We need the scrubbing surface for the rollers of a pool robot. Two of these parts wrap one roller, and the owner must be able to change them by hand with the roller still in the machine.

The roller core is 129.5 mm long, 35.2 mm across in the middle and 33.8 at its ends. Two opposite keys run along it, 1.1 mm proud, 3.4 wide in the middle and 2 at the ends. Its axis runs 32.5 mm above the pool floor, and the hull wall stands 38.5 mm behind the axis. At the outer end a wall stands 2 mm beyond the core; at the inner end a flange lies against it.

It turns at 71 rpm either way and passes up to 0.3 N m to tile, concrete or liner, in chlorinated or salt water. Yearly need: 800,000.

The surface must bend on the floor, survive chlorine and come off by hand. Silicone does all three, and pressing it over a half-round core gives it the roller's curve.

Fins 1.6 mm thick reach a radius of 35 mm, so they bend 2.5 mm on the floor and clear the hull wall by 3.5. Each half carries five rows, 30 degrees apart, cut into six or seven lengths so that they bend separately. 0.3 N m is 9.2 N at the tips, which rub the floor 32.5 mm below the axis.

Along one edge stand two barbed tabs, 10.5 mm wide on a 2.8 mm stem. They pull through slots in the other half's 1.8 mm lap, where 7.2 mm shoulders hold them. Ridges near the tips give fingers a grip. The bore is moulded 0.4 mm under the core's radius, a stretch of about 2 percent, and grooves over the keys carry the torque.

CAD program (CadQuery, mm):

```python
"""Brush sleeve. z is the roller's axis and runs outward from the robot's middle; the core's inner end lies at z = 4.5."""

import math
import cadquery as cq

DEEP_DRAFT = 0.6
BRUSH_R = 35
SLEEVE_R, CORE_R, BRUSH_IN, BRUSH_OUT = 20, 17.6, 4.5, 134
FIN_ROWS, FIN_THICK = 12, 1.6
FIN_SPANS = [(5, 28), (34, 44.5), (53, 77), (85.5, 96), (99.5, 109.5), (114.5, 133.5)]
LOCK_SPANS, LOCK_STEM = [FIN_SPANS[1], FIN_SPANS[3]], 2.8  # a mat's first row has only its two locking tabs
SPLIT_ROWS, SPLIT_SPANS = (1, 2, 4, 5), [*FIN_SPANS[:-1], (114.5, 122.5), (126.5, 133.5)]  # near the tabs the outermost fins are slit
BRUSH_BANDS, BAND_RIBS, BAND_R = [(46, 51.5), (78.5, 84)], 36, 21.8
MAT_ARC, LAP_ARC = (-10, 169), (160, 195)  # degrees from a mat's tabs
SLEEVE_GRIP = 0.4


def slope(degrees):
    return math.tan(math.radians(degrees))


def turned(points, angle=360):
    """A solid of revolution about z through (radius, z) points."""
    return cq.Workplane("XZ").polyline(points).close().revolve(angle, (0, 0), (0, 1))


BRUSH_MID = (BRUSH_IN + BRUSH_OUT) / 2
BRUSH_KEYS = 2


def core_outside(grow):
    """The brush core with its keys, drafted both ways from the middle."""
    less = (BRUSH_MID - BRUSH_IN) * slope(DEEP_DRAFT)
    body = turned([(0, BRUSH_IN), (CORE_R + grow - less, BRUSH_IN), (CORE_R + grow, BRUSH_MID), (CORE_R + grow - less, BRUSH_OUT), (0, BRUSH_OUT)])
    keys = (
        cq.Workplane("XY", origin=(0, 0, BRUSH_MID))
        .polarArray(CORE_R - 0.5, 90, 360, BRUSH_KEYS)
        .rect(3.2 + 2 * grow, 3.4 + 2 * grow)
        .extrude(BRUSH_MID - BRUSH_IN, both=True, taper=DEEP_DRAFT)
    )
    return body.union(keys)


def fin(start, end):
    return (
        cq.Workplane("XY")
        .box(BRUSH_R - SLEEVE_R + 1, FIN_THICK, end - start, centered=(False, True, False))
        .edges(">X and |Y")
        .fillet(1.5)
        .translate((SLEEVE_R - 1, 0, start))
    )


def ring_sector(inner, outer, arc, start=BRUSH_IN, end=BRUSH_OUT):
    section = [(inner, start), (outer, start), (outer, end), (inner, end)]
    return turned(section, arc[1] - arc[0]).rotate((0, 0, 0), (0, 0, 1), arc[0])


def make_brush_sleeve():
    """Half of a brush's mat. The barbed tabs at one edge are pulled through the slots in the other mat's lap, and unbutton with the roller in place."""
    stem = LOCK_STEM / 2
    grip = [(stem + more, BRUSH_R - 5 + 1.4 * k + along) for k in range(3) for more, along in ((0, 0), (0.7, 0.3), (0.7, 0.7), (0, 1))]
    tab = [(stem, SLEEVE_R - 1), (stem, BAND_R), (3.6, BAND_R), (3.6, BAND_R + 1), (stem, BAND_R + 4), (stem, BRUSH_R)]
    tab = [*tab[:-1], *grip, tab[-1], *[(-y, r) for y, r in tab[::-1]]]

    sleeve = ring_sector(CORE_R - 2, SLEEVE_R, MAT_ARC)
    for k in range(1, FIN_ROWS // 2):
        for span in SPLIT_SPANS if k in SPLIT_ROWS else FIN_SPANS:
            sleeve = sleeve.union(fin(*span).rotate((0, 0, 0), (0, 0, 1), 360 * k / FIN_ROWS))
    for start, end in LOCK_SPANS:
        sleeve = sleeve.union(
            cq.Workplane("XY", origin=(0, 0, start)).polyline([(r, y) for y, r in tab]).close().extrude(end - start)
        )

    for start, end in BRUSH_BANDS:
        band = ring_sector(SLEEVE_R, BAND_R, (LAP_ARC[1] - 178, LAP_ARC[0]), start, end)
        grooves = (
            cq.Workplane("XY", origin=(0, 0, start))
            .polarArray(BAND_R, 25, 360 / BAND_RIBS, BAND_RIBS // 2 - 4, fill=False)
            .rect(2, 1.1)
            .extrude(end - start)
        )
        sleeve = sleeve.union(band.cut(grooves))

    sleeve = sleeve.union(ring_sector(SLEEVE_R, BAND_R, LAP_ARC))
    for start, end in LOCK_SPANS:
        slot = cq.Workplane("XY", origin=(-SLEEVE_R, 0, (start + end) / 2)).box(8, LOCK_STEM, end - start + 0.4)
        sleeve = sleeve.cut(slot)
    return sleeve.cut(core_outside(-SLEEVE_GRIP))


result = make_brush_sleeve()
```
